This plate closes the gearbox of a toy car's driven wheel and lies between the gearbox housing and the car's flat flank. Distances run from the wheel's axis along the box, and heights from the flank. The housing has a rebate 1.75 mm deep, rounded to 16.2 mm about the axis and to 13.4 about a point at 41.5, with 5 mm screw posts at 22.9, 13 to each side. A 130-size motor with a 6.1 mm boss and a 5.75 mm pinion seats against the plate at 42.75. Two 2 x 16 mm steel pins stand at 29.5 and 16.25, starting 0.9 high, and carry gears from heights 3.0 and 6.2; the first gear is 22.6 mm across and 2.5 thick at its foot. The output gear's hollow axle starts at 9.4 with a 6.0 mm bore, and needs support there. Tooth forces reach 20 N.

One moulding can set the motor, the feet of both pins and the axle's inner end, so the gear distances on this side come from a single tool. I use ABS, 1.6 mm thick, and let housing and flank trap the plate so that it needs no screws of its own. The motor's boss sits in a 6.2 mm hole, which its pinion also passes.

The pins stand in blind 2.04 mm seats with 0.9 mm beneath them, so they can't creep out. The bosses end 0.2 mm below their gears. The second boss would foul the first gear's wheel, so its upper part is cut away on that side; the bare pin clears the teeth by about 1 mm.

For the axle a 9 mm post rises to 9.2 mm and ends in a spigot, 5.75 mm across and 5 long. Both are cored from behind to avoid sink marks. Two side notches pass the housing's posts, and one at the end clears the gate's mark.

The model, in CadQuery:

```python
"""Gear plate."""

import math
import cadquery as cq

THIN = 1.5
DRAFT = 1
SKIN_DRAFT = 2
RIB_DRAFT = 0.6
BOSS = 5.4
MOTOR_BOSS = 6.1
MODULE = 0.5
PINION_Z, WHEEL_Z, OUTPUT_Z = 9, 44, 56  # teeth of the pinions, of both gears' wheels and of the output gear
STAGE = MODULE * (PINION_Z + WHEEL_Z) / 2
OUTPUT_STAGE = MODULE * (PINION_Z + OUTPUT_Z) / 2
DECK_T = 1.6  # plates that a motor's face seats on
FIRST_GEAR = 3
GEAR_STEP = 3.2
END_PLAY = 0.2
PIN_BOSS = 4.4
PIN_SEAT = 2.04
POD_R = 14.5
POD_NOSE = 41.5
POD_TAIL_R = 17.3
POD_PIN_AT = 0.9
PLATE_NOTCH = -15
POD_PINS = (OUTPUT_STAGE + STAGE, OUTPUT_STAGE)
POD_MOTOR = OUTPUT_STAGE + 2 * STAGE
POD_SCREWS = [(sum(POD_PINS) / 2, 13), (sum(POD_PINS) / 2, -13)]
AXLE_D = 9
AXLE_BORE = 6
AXLE_PLAY = 0.25
SPIGOT_L = 5
RIB = 1.2


def tan(angle):
    return math.tan(math.radians(angle))


def polar(radius, angle):
    return radius * math.cos(math.radians(angle)), radius * math.sin(math.radians(angle))


def pocket(u0, u1, v0, v1, start, end, angle):
    """A rectangular cutter, of the given size at start and widening by the draft angle up to end."""
    grow = 2 * (end - start) * tan(angle)
    return (
        cq.Workplane("XY", origin=((u0 + u1) / 2, (v0 + v1) / 2, end))
        .workplane(invert=True)
        .rect(u1 - u0 + grow, v1 - v0 + grow)
        .extrude(end - start, taper=angle)
    )


def turned(profile, at=(0, 0)):
    """A profile of (radius, height) revolved about the plane's normal."""
    return cq.Workplane("XZ", origin=(*at, 0)).polyline(profile).close().revolve(360, (0, 0), (0, 1))


def peg(at, d, start, end, angle=RIB_DRAFT):
    """A round boss or core pin, d across at start, narrowing toward end (widening if the angle is negative)."""
    return turned([(0, start), (d / 2, start), (d / 2 - abs(end - start) * tan(angle), end), (0, end)], at)


def seat(at, d, mouth, floor):
    """Bore for a pin or shaft, d across at its floor, with its lead-in."""
    lead, r = math.copysign(0.3, floor - mouth), d / 2
    return turned([(0, mouth), (r + 0.2, mouth), (r, mouth + lead), (r, floor), (0, floor)], at)


def pod_outline(inward=0):
    lean = 90 - math.degrees(math.asin((POD_TAIL_R - POD_R) / POD_NOSE))
    tail, nose = POD_TAIL_R - inward, POD_R - inward
    (a, b), (c, d) = polar(tail, lean), polar(nose, lean)
    return (
        cq.Workplane("XY")
        .moveTo(a, b)
        .threePointArc((-tail, 0), (a, -b))
        .lineTo(POD_NOSE + c, -d)
        .threePointArc((POD_NOSE + nose, 0), (POD_NOSE + c, d))
        .close()
    )


def pin_boss(at, foot, top):
    """Seat of the second gear's pin, cut open where the first gear's wheel passes."""
    x, y = at
    return peg(at, PIN_BOSS, foot, top).cut(
        pocket(x + 0.3, x + 4, y - 4, y + 4, top - GEAR_STEP, top + 1, SKIN_DRAFT)
    )


tops = [FIRST_GEAR + k * GEAR_STEP - END_PLAY for k in range(3)]
(first, second), spigot, tip = [(s, 0) for s in POD_PINS], (AXLE_BORE - AXLE_PLAY) / 2, tops[2] + SPIGOT_L

screw_slots = (
    cq.Workplane("XY")
    .pushPoints([(s, 1.15 * t) for s, t in POD_SCREWS])
    .slot2D(0.3 * POD_SCREWS[0][1] + BOSS - 0.1, BOSS - 0.1, 90)
    .extrude(DECK_T)
)

plate = (
    pod_outline(1.22)
    .extrude(DECK_T, taper=DRAFT)
    .cut(pocket(-POD_TAIL_R, PLATE_NOTCH, -4, 4, 0, DECK_T, DRAFT))  # notch for the gate's vestige
    .union(peg(first, PIN_BOSS, DECK_T, tops[0]))
    .union(pin_boss(second, DECK_T, tops[1]))
    .union(peg((0, 0), AXLE_D, DECK_T, tops[2]))
    .union(turned([(0, tops[2]), (spigot, tops[2]), (spigot - 0.05, tip - 0.5), (spigot - 0.5, tip), (0, tip)]))
    .cut(peg((0, 0), AXLE_D - 2 * THIN, 0, tops[2] - DECK_T))
    .cut(peg((0, 0), 2 * (spigot - RIB), 0, tip - RIB))
    .cut(seat(first, PIN_SEAT, tops[0], POD_PIN_AT))
    .cut(seat(second, PIN_SEAT, tops[1], POD_PIN_AT))
    .cut(seat((POD_MOTOR, 0), MOTOR_BOSS + 0.1, 0, DECK_T))
    .cut(screw_slots)
)

result = plate
```
